In a solar module, each cell's back must be joined to the front of the next one in its string. Five identical conductors side by side share the job.

- Cells: 156.75 mm square, 0.2 mm thick, at 159 mm pitch, all in one plane. Datum: the first cell's centre, on its back.
- Solder along at least 150 mm of each cell.
- Current: 9.4 A per cell, shared by the five; each cell gives 5.2 W.
- Whatever lies on the front shades the cell.
- The encapsulant film in front of the cells is 0.5 mm thick, and 0.3 mm must remain between conductor and glass.
- The conductor must not press on the brittle cell edges.
- Sealed in for life, -40 to 85 °C.
- 81 million a year.

At 81 million a year the tab has to come straight off a spool: soft ETP copper ribbon, tinned for soldering, stepped once and cut.

The film allows 0.2 mm of thickness. Width is a trade between resistance and shade. At 1 mm, each tab carries 1.9 A and loses about 16 mW per lap, or 0.16 W for the ten laps on a cell. At 2 mm that would fall by 0.08 W, but five tabs would shade another 3.2% of the cell, about 0.17 W. So it stays at 1 mm.

The cells leave a 2.25 mm gap. The ribbon drops 0.4 mm there, one cell plus its own thickness, at 20°. The slope takes 1.1 mm, centred in the gap, and with its 0.5 mm bend radii stays clear of both edges. The ends stop 2.4 mm inside the cells' far edges, which still leaves 152 mm to solder.

The part in FreeCAD (millimetres):

```python
"""Link tab. From one cell's back to the next one's front."""

from math import cos, radians, sin, tan

import FreeCAD as App
import Part
from FreeCAD import Vector

CELL_T = 0.2
ROW_PITCH = 159
TAB_W = 1
TAB_LAP = 152  # soldered along each cell
TAB_T = 0.2
STEP_ANGLE, RIBBON_R = 20, 0.5  # where a ribbon steps from one layer to the next


def step(y, z0, z1):
    run = abs(z1 - z0) / tan(radians(STEP_ANGLE))
    return [(y - run / 2, z0), (y + run / 2, z1)]


TAB_BACK, TAB_FRONT = TAB_T / 2, -CELL_T - TAB_T / 2
TAB_START = [(-TAB_LAP / 2, TAB_BACK), *step(ROW_PITCH / 2, TAB_BACK, TAB_FRONT)]
LINK_PATH = [*TAB_START, (ROW_PITCH + TAB_LAP / 2, TAB_FRONT)]


def arc_points(centre, radius, angles):
    return [
        centre + Vector(0, radius * cos(radians(a)), radius * sin(radians(a)))
        for a in angles
    ]


def ribbon_side(path, offset):
    """Edges of one side of the ribbon, offset upwards from its middle line."""
    start, upper, lower, end = [Vector(-TAB_W / 2, y, z) for y, z in path]
    tangent = RIBBON_R * tan(radians(STEP_ANGLE / 2))
    upper_centre = upper + Vector(0, -tangent, -RIBBON_R)
    lower_centre = lower + Vector(0, tangent, RIBBON_R)
    a = arc_points(upper_centre, RIBBON_R + offset, (90, 90 - STEP_ANGLE / 2, 90 - STEP_ANGLE))
    b = arc_points(lower_centre, RIBBON_R - offset, (270 - STEP_ANGLE, 270 - STEP_ANGLE / 2, 270))
    first = start + Vector(0, 0, offset)
    last = end + Vector(0, 0, offset)
    edges = [
        Part.makeLine(first, a[0]),
        Part.Arc(*a).toShape(),
        Part.makeLine(a[2], b[0]),
        Part.Arc(*b).toShape(),
        Part.makeLine(b[2], last),
    ]
    return edges, first, last


top, top_start, top_end = ribbon_side(LINK_PATH, TAB_T / 2)
bottom, bottom_start, bottom_end = ribbon_side(LINK_PATH, -TAB_T / 2)
outline = Part.Wire(
    top
    + [Part.makeLine(top_end, bottom_end)]
    + bottom[::-1]
    + [Part.makeLine(bottom_start, top_start)]
)

result = Part.Face(outline).extrude(Vector(TAB_W, 0, 0))
Part.show(result)
```
